- Link between a robot's shoulder and elbow, on parallel axes 660 mm apart. Datum: plane A, the near face of both neighbouring housings.
- Shoulder reducer: output Ø128, 36 mm outside A, six M14 threads on Ø90. Its fixed case, Ø160, ends 30 mm outside A.
- Elbow reducer: output Ø100, 29 mm outside A, six M10 threads on Ø72. Case Ø124, ending 23 mm outside A.
- The threads of both outputs lie in two opposite threes, 38° apart. Each output also has a hole for an 8 mm pin that clocks it, 9 mm inside its rim.
- Grease stands behind both output faces, within Ø50.
- Peak torque 1,029 N m at the shoulder, 412 N m at the elbow. The shoulder drive has no reserve, so weight counts.
- Overrun ribs start 22 mm (shoulder) and 34 mm (elbow) inside A. Renewable soft pins, Ø20 and Ø16, must meet them 119 and 99 mm from the axes.
- A 40 mm cable conduit passes from joint to joint. A laser fibre and its two water tubes run along the outer side, in two clips with M5 screws. An earth lead ends on the arm, on an M4 screw.
- At each joint's zero a blade 6.35 mm thick lies in two slots, one in the housing and one in the arm.
- 400 a year; painted, indoors.

Weight decides the material: a hollow sand casting in A356-T6, with walls of about 8 mm. Two round hubs, 198 and 162 mm across, run into a waist 132 mm wide. The whole is 92 mm thick.

On the inner side each hub has a pocket that clears the reducer's case by 3 mm around and 2 mm at its end. A 4 mm deep pilot centres the output. The hub is 26 mm thick under the M14 screws and 25 mm under the M10. Their holes are spot-faced for washers, because at 1,029 N m each M14 must clamp 1,029 / (6 × 0.045 × 0.15) = 25 kN. An O-ring groove and a drain plug close each grease room.

On the outer side two teardrop recesses open the hollow, and the conduit enters and leaves there.

The stop pins sit in solid bosses, 56 and 37 mm deep, so that the pins bend before their seats yield. The seats see up to 129 MPa, so the casting needs the 165 MPa yield strength of T6; as cast it would give way first.

CAD program (CadQuery, mm):

```python
"""Upper arm. z runs from the shoulder's axis to the elbow's; plane A is y = -102, and outside is toward -y."""

import math
import cadquery as cq

UPPER_ARM = 660
SPOT = 2  # depth of a spot face
LEAD_IN = 0.5
PRESS = 0.02  # by which a bearing or dowel is tight in its seat
DRILL_POINT, JIG_POINT = 140, 118
PITCH = {3: 0.5, 4: 0.7, 5: 0.8, 6: 1, 8: 1.25, 10: 1.5, 12: 1.75, 14: 2, 16: 2}
TAP_DRILL = {3: 2.5, 4: 3.3, 5: 4.2, 6: 5, 8: 6.8, 10: 8.5, 12: 10.2, 14: 12, 16: 14}
CLEAR = {3: 3.4, 4: 4.5, 5: 5.5, 6: 6.6, 8: 9, 10: 11, 14: 15.5, 16: 18}
HUB_WASHER = {10: (10.5, 20, 2), 14: (15, 28, 2.5)}  # ISO 7089: bore, which the holes under them share, outside, thickness
O_RING = 2
RING_DEPTH = 1.6
ZERO_W, ZERO_REACH, ZERO_DEPTH, ZERO_CORNER = 6.35, 14, 4, 1.6
MOUNT_SCREW = 4
CLIP_SCREW = 5


class OverrunStop:
    """A soft steel pin in the upper arm. It meets a rib a lever's length from its seat, and takes an overrun by bending; it is then renewed."""

    def __init__(self, r, angle, pin, seat, boss):
        self.r = r
        self.angle = angle  # from the arm's z
        self.pin = pin  # diameter, length
        self.seat = seat
        self.boss = boss  # radius, y of its top


class Cycloid:
    """A two-stage cycloidal reducer; z = 0 is the seat of its flange, and the output looks up."""

    def __init__(self, body, carrier, face, out_circle, out_angles, out_screw):
        self.body = body
        self.carrier = carrier
        self.face = face
        self.out_circle = out_circle
        self.out_angles = out_angles
        self.out_screw = out_screw


TWO_THREES = (-38, 0, 38, 142, 180, 218)  # output screws lie between the two crankshafts
HUB_DOWEL, HUB_DOWEL_AT = (8, 20), (9, 64)  # so far inside the carrier's rim, and at that angle
RV_SHOULDER = Cycloid(160, 128, 66, 90, TWO_THREES, 14)
RV_ELBOW = Cycloid(124, 100, 57, 72, TWO_THREES, 10)
PLUG_THREAD = 10
PLUG_COLLAR = 14
SHOULDER_SEAT = -72
ARM_OUT, ARM_PARTING, ARM_IN, ARM_WALL = -196, -116, -104, 8
ARM_ROWS = [  # y; radius of the shoulder hub, half width at the waist, radius of the elbow hub
    (ARM_PARTING, 99, 66, 81), (-134, 98, 65, 80), (-152, 95, 63, 77), (-168, 88, 59, 72),
    (-181, 80, 54, 67), (-191, 73, 47, 62), (ARM_OUT, 68, 40, 58)]
ARM_ROOM_ROWS = [(ARM_IN - ARM_WALL, 85, 53, 67), (-119, 90, 57, 72), (-152, 86, 54, 68), (-174, 76, 48, 62), (ARM_OUT + ARM_WALL, 65, 38, 54)]
SHOULDER_DISH = (61, 33, 120, -166)  # radius, radius of the tip, distance to the tip's centre, y of the floor
ELBOW_DISH = (49, 31, 98, -158)
SHOULDER_HUB_R, ELBOW_HUB_R = 90, 72  # the hollow begins 3 mm outside these
ARM_PLUG, HUB_RING = 20, 52  # grease drains, off the axis, and the bore of the O-rings round them
SHOULDER_STOP, ELBOW_STOP = OverrunStop(119, 28, (20, 100), 56, (22, -172)), OverrunStop(99, 180, (16, 90), 37, (26, -141))
ARM_CLIPS = [(12, 320), (12, 400)]  # x and z of the screws of the fibre's clips, so far from both joints that it bends gently
ARM_MOUNTS, ARM_EARTH = [(SHOULDER_DISH[3], 62), (ELBOW_STOP.boss[1], 541)], (-14, 62)  # y and z of the conduit's anchors; x and z of the earth screw
ARM_FIXTURE = [(16, 124), (19, 570)]  # pairs of holes by which the casting is screwed down for milling
SHOULDER_ZERO, ELBOW_ZERO = 90, 100  # angles from z
ELBOW_SEAT = -74


def ring(circle, angles):
    """Points on a bolt circle, at the angles given."""
    return [(circle / 2 * math.cos(math.radians(a)), circle / 2 * math.sin(math.radians(a))) for a in angles]


def spun(origin, *corners):
    """An outline (radius, height) revolved about the line through origin along y."""
    return cq.Workplane("XY", origin=origin).polyline(corners).close().revolve(360, (0, 0, 0), (0, 1, 0))


def tapped_hole(origin, d, depth):
    """A blind tapped hole, drilled from outside."""
    r, core = d / 2, TAP_DRILL[d] / 2
    drilled = depth + 3 * PITCH[d]  # depth of the drill's full diameter
    point = core / math.tan(math.radians(DRILL_POINT / 2))
    return spun(origin, (0, 0), (r, 0), (r, depth), (core, depth), (core, drilled), (0, drilled + point))


def dowel_hole(origin, d, depth):
    """Reamed in a jig, from inside, so that a pin is pressed in."""
    r, core = (d - PRESS) / 2, (d - (0.2 if d < 13 else 0.5)) / 2
    drilled = depth + 1
    point = core / math.tan(math.radians(JIG_POINT / 2))
    return spun(origin, (0, 0), (r, 0), (r, -drilled), (core, -drilled), (0, -drilled - point))


def leaning(angle):
    """The direction so far from z toward x."""
    return cq.Vector(math.sin(math.radians(angle)), 0, math.cos(math.radians(angle)))


def stop_at(z, stop):
    return cq.Vector(0, ARM_IN, z) + leaning(stop.angle) * stop.r


def zero_mark(z, toward, floor, length):
    """A zero mark: a slot with parallel flanks, milled into a rim from its end face, down to the radius floor."""
    origin = cq.Vector(0, ARM_IN + 1, z) + toward * (floor + ZERO_REACH / 2)
    return (
        cq.Workplane(cq.Plane(origin, toward, cq.Vector(0, 1, 0)))
        .rect(ZERO_REACH, ZERO_W)
        .extrude(-length - 1)
        .edges("|Y")
        .fillet(ZERO_CORNER)
    )


def cut_hub(arm, z, unit, seat, floor, stop, zero, rim):
    face, washer = seat - unit.face, HUB_WASHER[unit.out_screw]
    r = unit.carrier / 2
    # The arm is too long for the boring machine, so its pilots are circle-milled to the gauge
    pilot = spun((0, face, z), (0, 0), (r, 0), (r, 4 - LEAD_IN), (r + LEAD_IN, 4), (0, 4))
    o_ring = cq.Workplane("XZ", origin=(0, face, z)).circle(HUB_RING / 2 + O_RING).extrude(RING_DEPTH)
    dowel_x, dowel_z = ring(unit.carrier - 2 * HUB_DOWEL_AT[0], [HUB_DOWEL_AT[1]])[0]
    through = face - floor + SPOT + 1
    return (
        arm.cut(pilot)
        .cut(o_ring)
        .cut(dowel_hole((dowel_x, face, z + dowel_z), HUB_DOWEL[0], HUB_DOWEL[1] / 2))
        .cut(dowel_hole(stop_at(z, stop).toTuple(), stop.pin[0], stop.seat))
        .cut(zero_mark(z, leaning(zero), rim - ZERO_DEPTH, 12))
        .copyWorkplane(cq.Workplane("XZ", origin=(0, floor - 1, z)))
        .pushPoints(ring(unit.out_circle, unit.out_angles))
        .cboreHole(washer[0], washer[1] + 1, SPOT + 1, through)
        .pushPoints([(0, -ARM_PLUG)])
        .cboreHole(PLUG_THREAD, PLUG_COLLAR + 2, SPOT + 1, through)
    )


def bone(y, low, waist, high):
    """Two hubs and, on each side, one hollow arc that touches both and comes within waist of the centre line."""
    def along(r, hub):
        return math.sqrt((r + hub) ** 2 - (r + waist) ** 2)

    r = 1000
    for _ in range(40):
        r *= (UPPER_ARM / (along(r, low) + along(r, high))) ** 2
    centre, elbow = cq.Vector(r + waist, along(r, low)), cq.Vector(0, UPPER_ARM)
    a = centre.normalized() * low
    b = elbow + (centre - elbow).normalized() * high
    return (
        cq.Workplane("XZ", origin=(0, y, 0))
        .moveTo(-a.x, a.y)
        .threePointArc((0, -low), (a.x, a.y))
        .threePointArc((waist, centre.y), (b.x, b.y))
        .threePointArc((0, UPPER_ARM + high), (-b.x, b.y))
        .threePointArc((-waist, centre.y), (-a.x, a.y))
        .close()
        .val()
    )


def dish_cut(dish, z, turn):
    """A teardrop, opening outward with draft."""
    r, tip, far, floor = dish
    lean = (r - tip) / far
    side = math.sqrt(1 - lean * lean)
    a, b = (r * side, r * lean), (tip * side, far + tip * lean)
    return (
        cq.Workplane("XZ", origin=(0, floor, z))
        .transformed(rotate=(0, 0, turn))
        .moveTo(-a[0], a[1])
        .threePointArc((0, -r), a)
        .lineTo(*b)
        .threePointArc((0, far + tip), (-b[0], b[1]))
        .close()
        .extrude(floor - ARM_OUT + 1, taper=-2)
    )


DISHES = ((SHOULDER_DISH, 0, 0), (ELBOW_DISH, UPPER_ARM, 180))


def arm_outer():
    widest = ARM_ROWS[0][1:]
    back = [(ARM_PARTING, 0), (ARM_IN - 6, 0.6), (ARM_IN - 2, 2.4), (ARM_IN, 6)]  # y, inset
    front_half = cq.Solid.makeLoft([bone(*row) for row in ARM_ROWS])
    back_half = cq.Solid.makeLoft([bone(y, *(v - inset for v in widest)) for y, inset in back])
    return cq.Workplane(obj=front_half).union(cq.Workplane(obj=back_half))


def arm_room():
    """The hollow between the hubs, which the two dishes open for the conduit."""
    room = cq.Workplane(obj=cq.Solid.makeLoft([bone(*row) for row in ARM_ROOM_ROWS], True))
    for z, r in ((0, SHOULDER_HUB_R), (UPPER_ARM, ELBOW_HUB_R)):
        room = room.cut(cq.Workplane("XZ", origin=(0, 0, z)).circle(r + 3).extrude(300, both=True))
    for z, stop in ((0, SHOULDER_STOP), (UPPER_ARM, ELBOW_STOP)):
        r, high = stop.boss[0], ARM_IN - stop.boss[1]
        boss = cq.Solid.makeCone(r + 3, r + 1, high, stop_at(z, stop), cq.Vector(0, -1, 0))
        room = room.cut(cq.Workplane(obj=boss).edges("<Y").fillet(2))
    for dish, z, turn in DISHES:
        room = room.union(dish_cut(dish, z, turn))
    return room


def arm_pocket(z, unit, seat):
    """The reducer's case turns in this."""
    floor, r = seat - unit.face + 4, unit.body / 2 + 3
    pocket = cq.Solid.makeCone(r, r + 1, ARM_IN + 1 - floor, cq.Vector(0, floor, z), cq.Vector(0, 1, 0))
    return cq.Workplane(obj=pocket).edges("<Y").fillet(2)


arm = (
    arm_outer()
    .cut(arm_room())
    .cut(arm_pocket(0, RV_SHOULDER, SHOULDER_SEAT))
    .cut(arm_pocket(UPPER_ARM, RV_ELBOW, ELBOW_SEAT))
)
arm = cut_hub(arm, 0, RV_SHOULDER, SHOULDER_SEAT, SHOULDER_DISH[3], SHOULDER_STOP, SHOULDER_ZERO, ARM_ROWS[0][1])
arm = cut_hub(arm, UPPER_ARM, RV_ELBOW, ELBOW_SEAT, ELBOW_DISH[3], ELBOW_STOP, ELBOW_ZERO, ARM_ROWS[0][3])

# tie mounts
for y, z in ARM_MOUNTS:
    arm = arm.cut(tapped_hole((0, y, z), MOUNT_SCREW, 11))

# earth screw
arm = arm.cut(tapped_hole((ARM_EARTH[0], SHOULDER_DISH[3], ARM_EARTH[1]), 4, 10))

# fixture
fixture = (
    cq.Workplane("XZ", origin=(0, ARM_IN, 0))
    .pushPoints([(side * x, z) for x, z in ARM_FIXTURE for side in (-1, 1)])
    .circle(CLEAR[6] / 2)
    .extrude(ARM_IN - ELBOW_STOP.boss[1] + 1)
)
arm = arm.cut(fixture)

# fibre clips
arm = (
    arm.copyWorkplane(cq.Workplane("XZ", origin=(0, ARM_OUT, 0)))
    .pushPoints(ARM_CLIPS)
    .hole(CLIP_SCREW, ARM_WALL)
)

result = arm
```
